This cap closes the lead end of an aquarium light's hood. Datum: the hood's lower edge and centre plane.

The hood's end is 120 wide and 36 high, with 10 mm shoulders and 1.6 mm walls. It has 2.3 mm screw ports at ±54.5, 5.5 and 28 up, for 2.9 mm pan-head screws with 5.5 mm heads. Under its roof a rail block ends at ±23.6. The side grooves, 10 to 13.5 up, must be closed, since the cap's rim stops the sliding feet there.

Up to three lamp tubes lie at 0 and ±32. Their 4 mm leads leave along the hood, 10.4 up, from glands with a 10 mm nose. Leads must go in from below without unplugging, run freely lengthwise, and stay put when tugged. A pull of 60 N may press a gland's nose on the cap.

Two hanging knobs stand at ±43, 28.5 up, on hexagon stems 5.4 across flats and 3.2 long. Each is screwed on from behind by a 2.9 mm screw and carries up to 11 N. Splashes are usual. Quantity: 10,000 a year.

The leads decide this cap. A plain slot from below would let a tugged lead drop out and pull the tube down. So each notch rises from the lower edge, turns over a hook, along a path of 4 mm radius, and comes down into a rounded seat 10.4 up. The lead must rise 4 mm to escape. The notch is 5 wide for the 4 mm jacket, with edges rounded to 1 mm, and narrow enough for the 10 mm nose to bear around it.

I mould the cap in ABS: a tray 6 deep with 2.3 mm walls, standing 0.5 proud of the hood with a bevelled rim. The same wall follows each notch. Screw heads sit in 3.5 mm deep recesses inside 9 mm bosses.

Hexagon sockets keep the knobs from turning while they are screwed on. Two ribs reach 2 mm into the hood, 0.3 clear of the rail block, and locate the cap. Sockets, recesses and notches all lie along the mould's pull, so no slides are needed.

The part in FreeCAD (millimetres):

```python
"""Cable cap."""

import FreeCAD as App
import Part
from FreeCAD import Vector
from math import acos, atan2, cos, degrees, hypot, pi, radians, sin, sqrt, tan

DRAFT, SHUT_OFF = 0.5, 3
PLAY, ROOT_R = 0.3, 0.5
WIDTH = 120
HEIGHT = 36
SHOULDER_R = 10
WALL, EDGE_R = 1.6, 0.4
BAND_W = 44
RAIL_Y = 29
PORT_X, PORT_YS = 54.5, (5.5, 28)
PORTS = [(side * PORT_X, y) for side in (-1, 1) for y in PORT_YS]
CAP_T, CAP_PROUD, CAP_CORNER_R, BEVEL, BEVEL_ANGLE = 6, 0.5, 1.5, 2, 30
SINK_D, SINK_DEPTH = 6.1, 3.5
CAP_WALL, SINK_BOSS_D, CAP_HOLE_D, KNOB_SEAT = 2.3, 9, 3.5, 0.5
ROOM_R = 0.7  # upright corners of the hollow back
ROOM_INSET = CAP_WALL - CAP_PROUD + ROOM_R  # from the hood's outline to the centres of those corners
RIB_T, LUG_H, LUG_L = 1.2, 6, 2  # ribs that locate the cap beside the rails
NOTCH_W, HOOK_R, NOTCH_EDGE_R = 5, 4, 1  # hooked notches in which the 4 mm leads run free
KNOB_X = 43
KNOB_Y = 28.5
STEM_AF = 5.4
KNOBS = [(side * KNOB_X, KNOB_Y) for side in (-1, 1)]
TUBE_D = 26
GLAND_Y = -4
HOLDER_WALL = 1.6
CLIP_PITCH = 32
TUBE_Y = RAIL_Y - HOLDER_WALL - TUBE_D / 2
NOTCH_Y = TUBE_Y + GLAND_Y
NOTCHES = [(k * CLIP_PITCH, NOTCH_Y) for k in (-1, 0, 1)]


def lean(height, angle=DRAFT):
    return height * tan(radians(angle))


def copies(shape, points):
    """The shape repeated at each of the points."""
    return Part.makeCompound([shape.translated(Vector(x, y, 0)) for x, y in points])


def tapered(arcs, height, angle, z=0):
    """A solid that narrows by the angle as it rises from a smooth outline.

    The outline runs anticlockwise along arcs (x, y, r) and the lines that join them.
    A negative r marks an arc that bends inwards.
    """
    inset = lean(height, angle)

    def point(arc, way, level):
        x, y, r = arc
        r -= level * inset
        return Vector(x + r * cos(way), y + r * sin(way), z + level * height)

    # the way the outline faces where it leaves each arc
    ways = []
    for (x, y, r), (next_x, next_y, next_r) in zip(arcs, arcs[1:] + arcs[:1]):
        dx, dy, growth = next_x - x, next_y - y, next_r - r
        square = dx**2 + dy**2 - growth**2
        run = sqrt(square) if square > 1e-6 else 0  # 0 where two arcs touch
        ways.append(atan2(dy, dx) - atan2(growth, run) - pi / 2)

    faces, rims = [], ([], [])
    for i, arc in enumerate(arcs):
        start, end = ways[i - 1], ways[i]
        bend = 1 if arc[2] > 0 else -1
        turn = (bend * (end - start)) % (2 * pi)
        line = Part.makeLine(point(arc, start, 0), point(arc, start, 1))
        faces.append(line.revolve(Vector(arc[0], arc[1], 0), Vector(0, 0, bend), degrees(turn)))
        for level in (0, 1):
            through = [point(arc, way, level) for way in (start, start + bend * turn / 2, end)]
            rims[level].append(Part.Arc(*through).toShape())

        next_arc = arcs[i + 1 - len(arcs)]
        a, b = point(arc, end, 0), point(next_arc, end, 0)
        if (b - a).Length > 1e-4:
            c, d = point(next_arc, end, 1), point(arc, end, 1)
            faces.append(Part.Face(Part.makePolygon([a, b, c, d, a])))
            rims[0].append(Part.makeLine(a, b))
            rims[1].append(Part.makeLine(d, c))

    faces += [Part.Face(Part.Wire(rim)) for rim in rims]
    return Part.makeSolid(Part.makeShell(faces))


def hexagon(across_flats, z):
    """A hexagon with two of its flats upright."""
    r = across_flats / sqrt(3)
    points = [Vector(r * cos(radians(a)), r * sin(radians(a)), z) for a in range(30, 390, 60)]
    return Part.makePolygon(points + points[:1])


def lead_notch():
    """Up from the cap's lower edge, over a hook and down into a seat at the origin, whose floor carries the lead."""
    half, leg_x, leg_y = NOTCH_W / 2, 2 * HOOK_R, -NOTCH_Y - 2 * CAP_PROUD
    return [
        (HOOK_R, 0, HOOK_R + half),
        (0, 0, half),
        (HOOK_R, 0, half - HOOK_R),
        (leg_x, leg_y, half),
    ]


def lead_notch_wall(x):
    """The room's outline up the inside of a notch's wall, round its seat and over its hook."""
    half, leg_x = NOTCH_W / 2 + CAP_WALL, 2 * HOOK_R
    inner_x = leg_x - half - ROOM_R
    return [
        (x + inner_x, ROOM_INSET, ROOM_R),
        (x + inner_x, NOTCH_Y - sqrt((half + ROOM_R) ** 2 - inner_x**2), ROOM_R),
        (x, NOTCH_Y, -half),
        (x + HOOK_R, NOTCH_Y, -HOOK_R - half),
    ]


rib_x = BAND_W / 2 + WALL + PLAY + RIB_T / 2
shoulder_x, shoulder_y = WIDTH / 2 - SHOULDER_R, HEIGHT - SHOULDER_R
corner_x, corner_y = WIDTH / 2 + CAP_PROUD - CAP_CORNER_R, CAP_CORNER_R - CAP_PROUD
outline = [
    (shoulder_x, shoulder_y, SHOULDER_R + CAP_PROUD),
    (-shoulder_x, shoulder_y, SHOULDER_R + CAP_PROUD),
    (-corner_x, corner_y, CAP_CORNER_R),
    (corner_x, corner_y, CAP_CORNER_R),
]
cap = tapered(outline, CAP_T - BEVEL, 2 * DRAFT)
bevel_outline = [(x, y, r - lean(CAP_T - BEVEL, 2 * DRAFT)) for x, y, r in outline]
cap = cap.fuse(tapered(bevel_outline, BEVEL, BEVEL_ANGLE, CAP_T - BEVEL))

# hollow back, round the screw bosses and two ribs
low, high, end_x = ROOM_INSET, HEIGHT - ROOM_INSET, WIDTH / 2 - ROOM_INSET
boss_r = SINK_BOSS_D / 2
reach = boss_r + ROOM_R
low_port, high_port = PORT_YS
past_boss = sqrt(reach**2 - (end_x - PORT_X) ** 2)

# the corner between the upper screw boss and the shoulder
swing_r = SHOULDER_R - ROOM_INSET
gap = hypot(PORT_X - shoulder_x, high_port - shoulder_y)
swing = atan2(high_port - shoulder_y, PORT_X - shoulder_x)
swing += acos((swing_r**2 + gap**2 - reach**2) / (2 * swing_r * gap))

right_end = [
    (PORT_X - sqrt(reach**2 - (low_port - low) ** 2), low, ROOM_R),
    (PORT_X, low_port, -boss_r),
    (end_x, low_port + past_boss, ROOM_R),
    (end_x, high_port - past_boss, ROOM_R),
    (PORT_X, high_port, -boss_r),
    (shoulder_x + swing_r * cos(swing), shoulder_y + swing_r * sin(swing), ROOM_R),
    (shoulder_x, shoulder_y, SHOULDER_R + CAP_PROUD - CAP_WALL),
]
left_end = [(-x, y, r) for x, y, r in reversed(right_end)]

inner_x = rib_x - RIB_T / 2 - ROOM_R
outer_x = rib_x + RIB_T / 2 + ROOM_R
left_notch, middle_notch, right_notch = [x for x, y in NOTCHES]
past_notch = 2 * HOOK_R + NOTCH_W / 2 + CAP_WALL + ROOM_R
left_hook = lead_notch_wall(left_notch)[-1]


def above_left_hook(x):
    """The height of the corner between the left notch's wall and the rib that stands on it."""
    return NOTCH_Y + sqrt((ROOM_R - left_hook[2]) ** 2 - (x - left_hook[0]) ** 2)


left_room = (
    lead_notch_wall(left_notch)
    + [(-outer_x, above_left_hook(-outer_x), ROOM_R), (-outer_x, high, ROOM_R)]
    + left_end
)
middle_room = (
    [(left_notch + past_notch, low, ROOM_R)]
    + lead_notch_wall(middle_notch)
    + [
        (middle_notch + past_notch, low, ROOM_R),
        (inner_x, low, ROOM_R),
        (inner_x, high, ROOM_R),
        (-inner_x, high, ROOM_R),
        (-inner_x, above_left_hook(-inner_x), ROOM_R),
        left_hook,
    ]
)
right_room = (
    [(outer_x, low, ROOM_R)]
    + lead_notch_wall(right_notch)
    + [(right_notch + past_notch, low, ROOM_R)]
    + right_end
    + [(outer_x, high, ROOM_R)]
)

room_h = CAP_T - CAP_WALL
boss = Part.makeCone(SINK_BOSS_D / 2, SINK_BOSS_D / 2 + lean(room_h, 2 * DRAFT), room_h)
knob_bosses = copies(boss, KNOBS)
for room in (left_room, middle_room, right_room):
    pocket = tapered(room, room_h, 2 * DRAFT)
    cap = cap.cut(pocket.cut(knob_bosses))
roots = [e for e in cap.Edges if abs(e.BoundBox.ZMin - room_h) < 0.01 and abs(e.BoundBox.ZMax - room_h) < 0.01]
cap = cap.makeFillet(ROOT_R, roots)

lug_y = HEIGHT - WALL - 2 * PLAY - EDGE_R - LUG_H / 2
lug_x, lug_z, lug_lean = RIB_T / 2, LUG_H / 2, lean(LUG_L, SHUT_OFF)
lug = Part.makeWedge(
    -lug_x, 0, -lug_z, -lug_z + lug_lean, -lug_x + lug_lean,
    lug_x, LUG_L, lug_z, lug_z - lug_lean, lug_x - lug_lean,
)
lug.rotate(Vector(0, 0, 0), Vector(1, 0, 0), -90)
cap = cap.fuse(copies(lug, [(side * rib_x, lug_y) for side in (-1, 1)]))
cap = cap.fuse(copies(Part.makeCylinder(SINK_D / 2 + KNOB_SEAT, KNOB_SEAT, Vector(0, 0, -KNOB_SEAT)), KNOBS))

sink = Part.makeCone(SINK_D / 2, SINK_D / 2 + lean(SINK_DEPTH), SINK_DEPTH, Vector(0, 0, CAP_T - SINK_DEPTH))
cap = cap.cut(copies(sink, PORTS))

# hexagon sockets keep the knobs from turning
socket_af = STEM_AF + PLAY / 2
socket = Part.makeLoft(
    [hexagon(socket_af, CAP_T - SINK_DEPTH), hexagon(socket_af + 2 * lean(SINK_DEPTH), CAP_T)], True, True
)
cap = cap.cut(copies(socket, KNOBS))
cap = cap.cut(copies(Part.makeCylinder(CAP_HOLE_D / 2, LUG_L + CAP_T, Vector(0, 0, -LUG_L)), PORTS + KNOBS))

# a rounded seat in line with each tube's gland, which anchors the lead and bears on the cap under a hard pull
notch = tapered(lead_notch(), CAP_T + 2 * PLAY, -2 * DRAFT, -PLAY)
notches = copies(notch, NOTCHES)


def is_notch_rim(edge):
    """On a notch's wall, but not one of the lines that run up it from back to front."""
    if edge.BoundBox.ZLength >= CAP_T - BEVEL / 2:
        return False
    middle = Part.Vertex(edge.valueAt((edge.FirstParameter + edge.LastParameter) / 2))
    return notches.distToShape(middle)[0] < 1e-3


cap = cap.cut(notches)
cap = cap.makeFillet(NOTCH_EDGE_R, [e for e in cap.Edges if is_notch_rim(e)])

result = cap
Part.show(result)
```
